When a powered knee swings straight at full speed, something soft has to catch it. We build 20 a year.

Datum is the knee axis and a plane through it, where a metal spur arrives. The spur is 4 mm thick, passes 3 to 7 mm off the thigh plate and reaches out to 48 mm from the axis. It starts 30 mm out, at a 6 mm fillet; further in, its bracket's edge slants 30 degrees behind the plane.

Behind the plane, at 17 mm, stands a metal block. It has a dovetail socket 8 mm wide at the mouth, 11 at the floor and 4 deep, with 0.6 mm radii at its four corners, centred 34 mm from the axis. Room extends to a radius of 55 mm and to 12 mm off the plate.

The blow is 3.6 J. After it, the drive may lean on the part with 385 N. Expect sweat and traces of grease.

A blow of 3.6 J needs volume more than area. I fill the 17 mm between the spur's plane and the block with rubber, from 29 to 49 mm radius and 8 mm thick. That is about 2.8 cm³ outside the socket, so it stores 1.3 J per cm³ on average. But the spur presses on only 4 of the 8 mm, over a length of some 15 mm, so the 1 cm³ straight behind it takes more than its share, at worst 3.6 J per cm³. A drop test must confirm that the rubber stands it.

NBR stands grease, and at 90 Shore A it is stiff enough for the steady 385 N, which is 6 to 7 MPa under the narrow spur. The 8 mm thickness leaves rubber on both sides of the spur's path.

The tail fills the dovetail, so the rubber cannot pull out along the push, and adhesive keeps it from sliding out sideways. The inner corner of the face has a 3 mm radius to clear the fillet at the spur's root. Everything is one flat outline, so it is laser cut from sheet and needs no mould.

The model, in FreeCAD:

```python
"""Knee buffer."""

import math

import FreeCAD as App
import Part
from FreeCAD import Vector

CASE_R = 49
STOP_INNER_R = 29
STOP_T = 8
BUFFER_L, DOVETAIL_X, DOVETAIL = 17, 34, (8, 11, 4)  # dovetail: mouth, floor, depth


def buffer_outline():
    """About the knee's axis; the bracket meets its face along +x."""
    mouth, floor, depth = DOVETAIL
    half = [(mouth / 2, -BUFFER_L), (floor / 2, -BUFFER_L - depth)]
    z = -STOP_T / 2

    def on_circle(r, angle):
        return Vector(r * math.cos(angle), r * math.sin(angle), z)

    inner_end = -math.asin(BUFFER_L / STOP_INNER_R)
    outer_end = -math.asin(BUFFER_L / CASE_R)
    inner = [on_circle(STOP_INNER_R, a) for a in (0, inner_end / 2, inner_end)]
    outer = [on_circle(CASE_R, a) for a in (outer_end, outer_end / 2, 0)]
    dovetail = [Vector(DOVETAIL_X - x, y, z) for x, y in half]
    dovetail += [Vector(DOVETAIL_X + x, y, z) for x, y in half[::-1]]

    edges = [Part.Arc(*inner).toShape()]
    edges += Part.makePolygon([inner[-1], *dovetail, outer[0]]).Edges
    edges += [Part.Arc(*outer).toShape(), Part.makeLine(outer[-1], inner[0])]
    return Part.Face(Part.Wire(edges))


def upright_edges(shape):
    return [e for e in shape.Edges if e.BoundBox.ZLength > STOP_T / 2]


buffer = buffer_outline().extrude(Vector(0, 0, STOP_T))

dovetail_edges = [
    e for e in upright_edges(buffer)
    if e.CenterOfMass.y < -1 and abs(e.CenterOfMass.x - DOVETAIL_X) < DOVETAIL[0]
]
buffer = buffer.makeFillet(0.6, dovetail_edges)

root = Vector(STOP_INNER_R, 0, 0)
root_edge = min(upright_edges(buffer), key=lambda e: e.CenterOfMass.distanceToPoint(root))
buffer = buffer.makeFillet(3, [root_edge])  # clears the root of the spur

result = buffer
Part.show(result)
```
